- Sits inside a wing and takes the two screws of a round servo cover. The servo hangs from that cover.
- Datum: x and y from the cover's middle, z from the wing's chord plane.
- Two ribs of 3 mm birch plywood stand with their facing sides at x = ±40. Each has a window 8.2 mm wide, centred on y = 0, from z = 1.9 to 8.1.
- The cover's bosses bear at x = ±30.5, z = 17.6, with M3 screws into heat-set inserts 4 mm long, made for a 4 mm hole.
- The servo and its arm fill x = −23 to +16 and reach down to z = 0.
- The lower skin's inside is at z = −6.
- Load: the pushrod pulls or pushes along y with up to 109 N, at x = +18 and z = 29.5.
- Needed: 80 a year, two per aircraft.

The screws stand on either side of the servo, so the bridge is a U that passes under it. The floor is 4 mm thick, from z = −5 to −1. That leaves 1 mm under the servo and 1 mm over the skin. The gap between the posts is 49 mm, enough for the servo with its arm.

Sintered PA12 makes this shape in one piece without a tool, and takes melted-in inserts well. Each post is 15.5 mm long and 14 mm wide, and ends in a 9 mm round pad at the height of the cover's boss. The hole for the insert is 6 mm deep, which leaves room for the screw's tip.

A tongue of 8 × 6 mm at each end enters the rib's window and sets the height. The end faces, 14 mm wide and about 20 mm high, are glued to the ribs. The pushrod runs 24 mm above their middle, so its 109 N also twists the joints with 2.6 N m. The post on its side takes up to 0.8 of both, 87 N and 2.1 N m, which comes to about 2.1 MPa at the corners of the glue. Birch plywood shears between its plies at 2 to 3 MPa, so that is too close. Run a 4 mm fillet of thickened epoxy up both sides of each post where it meets the rib: it makes the joint 22 mm wide and brings the peak down to about 1.1 MPa.

The model, in CadQuery:

```python
"""Servo bridge. Spans two ribs and takes the screws of the servo cover.."""

import cadquery as cq

PLY = 3
INSERT_D, INSERT_L = 4, 4  # M3 heat-set insert
COVER_SCREW = 30.5
COVER_BOSS = 4.5
WING_SERVO_Z = 7.5
WING_CROWN = 14.6
BRIDGE_HALF, BRIDGE_W, BRIDGE_Z = 40, 14, (-5, -1)  # carries the wing's servo cover

top = WING_SERVO_Z + WING_CROWN - COVER_BOSS
screws = [(COVER_SCREW, 0), (-COVER_SCREW, 0)]

tabs = cq.Workplane("XY", origin=(0, 0, 2)).box(
    2 * (BRIDGE_HALF + PLY - 0.5), 8, 6, centered=(True, True, False)
)
opening = cq.Workplane("XY", origin=(0, 0, BRIDGE_Z[1])).box(
    2 * (COVER_SCREW - 6), 2 * BRIDGE_W, top - BRIDGE_Z[1], centered=(True, True, False)
)

result = (
    cq.Workplane("XY", origin=(0, 0, BRIDGE_Z[0]))
    .box(2 * BRIDGE_HALF, BRIDGE_W, top - 2 - BRIDGE_Z[0], centered=(True, True, False))
    .union(tabs)
    .faces(">Z")
    .workplane(origin=(0, 0, 0))
    .pushPoints(screws)
    .circle(9 / 2)
    .extrude(2)
    .faces(">Z")
    .workplane(origin=(0, 0, 0))
    .pushPoints(screws)
    .hole(INSERT_D, INSERT_L + 2)
    .cut(opening)
)
```
